- Carries the two pulleys of an intermediate belt stage that turns a robot's tool.
- Datum: z = 0 at the lower face of the lower bearing, up positive. Two 6000 ball bearings (10 × 26 × 8) occupy z 0 to 8 and 32 to 40; the shaft alone spaces their inner rings.
- Bought pulleys, bore 10.02 mm, hang below: one from −5.5 to −24.5, one from −27.5 to −49.5. Each has two M4 set screws at 90° to each other.
- A cover plate lies at −59.
- Belt pulls at peak: 350 N at z −35 and 115 N the opposite way at z −18.5. Torque 2.9 N m, about 920 rpm.
- 1,000 a year.

The pulleys overhang, so bending at the lower bearing decides. Taken about its middle, 350 × 39 − 115 × 22.5 is 11 N m, and a 10 mm shaft sees 113 MPa in rotating bending. C45 takes that, so the bearings' own bore can set the diameter all the way down.

It is turned from both ends, 90 mm long. The two seats are 10.006 mm, a light press fit for the inner rings. Between them a Ø13 collar, 24 mm long, sets their distance. Below the bearings the shaft drops to 9.98 mm, so the pulleys slide on and can be set to height.

A flat 0.5 mm deep runs from the lower end up to z −3, past both hubs. One set screw of each pulley bears on it and carries the torque, and any burr it raises stays below the bore's surface. The shaft is blackened.

The part in CadQuery (millimetres):

```python
"""Idler shaft."""

import cadquery as cq

FIT = 0.02  # taken off a spigot's diameter
LEAD = 0.5  # lead-in chamfers
SHAFT_FLAT = 0.5
IDLER_COLLAR = 13
IDLER_DOWN = 50
IDLER_FLAT_END = -3
BEARING = (10, 26, 8)
BEARING_SPAN = 40
BEARING_FIT = (0.006, 0.01)  # interference on the shaft, k6; play in the housing, H7


def idler_shaft_section():
    r, collar, low, high = (BEARING[0] + BEARING_FIT[0]) / 2, IDLER_COLLAR / 2, BEARING[2], BEARING_SPAN - BEARING[2]
    end = (BEARING[0] - FIT) / 2
    return [(0, -IDLER_DOWN), (end - LEAD, -IDLER_DOWN), (end, LEAD - IDLER_DOWN), (end, -1), (r, 0), (r, low), (collar, low), (collar, high), (r, high),
            (r, BEARING_SPAN - LEAD), (r - LEAD, BEARING_SPAN), (0, BEARING_SPAN)]


def shaft_flat(d, z0, z1):
    return (
        cq.Workplane("XY")
        .box(d, d, z1 - z0, centered=(False, True, False))
        .translate((d / 2 - SHAFT_FLAT, 0, z0))
    )


result = (
    cq.Workplane("XZ")
    .polyline(idler_shaft_section())
    .close()
    .revolve(360, (0, 0), (0, 1))
    .cut(shaft_flat(BEARING[0], -IDLER_DOWN, IDLER_FLAT_END))
)
```
